An air channel in an actuator's end cover runs under a flat steel plate, and this seal goes round it.

- Seat in the cover: round-ended, 21.6 × 5.6 mm, 1.2 mm deep, with smooth cast walls.
- The plate lies flat on the cover and can lift by about 0.1 mm under pressure.
- Air at up to 1 MPa flows along the inside of the seal from one end to the other, so as much of the width as possible must stay open.
- It must lie in place by itself while the plate is put on.
- Contact with mineral grease and dry air; it doesn't move in use.
- 80,000 a year.

The seal needs enough height to follow a plate that lifts by 0.1 mm, yet little width. Round cord of 1.5 mm in the 1.2 mm seat is squeezed by 0.3 mm, a fifth, and keeps 0.2 mm when the plate lifts. Free, it leaves 2.6 mm open between its two sides. Under the plate each side spreads inward by a little over 0.2 mm, as the seat's wall is behind it, and about 2.1 mm stays open for the air.

I mould it in 60 Shore A nitrile as an oval that matches the seat, 16 mm between the centres of its ends. It then stays where it is put. Its outside lies against the seat's wall from the start, so pressure from inside has nowhere to push it.

The mould parts at the cord's middle height. Any flash is then on the sides, away from the top and bottom bands that seal.

The part in build123d (millimetres):

```python
"""Passage seal. An oval of round cord, 60 Shore A, that lies against the wall of its seat."""

from build123d import *

RISER_XS = (15.5, 19.5)
DROP_XS = (3.5, 5.5)
CHANNEL_L = RISER_XS[1] - DROP_XS[0]
SEAL_SEAT_W = 5.6
RUBBER_T = 1.5
SIDES = (-1, 1)
UP = (0, 0, 1)


def circles(places, d):
    with BuildSketch() as sketch, Locations(*places):
        Circle(d / 2)
    return sketch.sketch


r = (SEAL_SEAT_W - RUBBER_T) / 2
with BuildPart() as seal:
    for side in SIDES:
        cord = Plane.YZ.offset(side * CHANNEL_L / 2) * circles([(-side * r, 0)], RUBBER_T)
        extrude(cord, -side * CHANNEL_L)
        revolve(cord, Axis((side * CHANNEL_L / 2, 0, 0), UP), 180)

result = seal.part
```
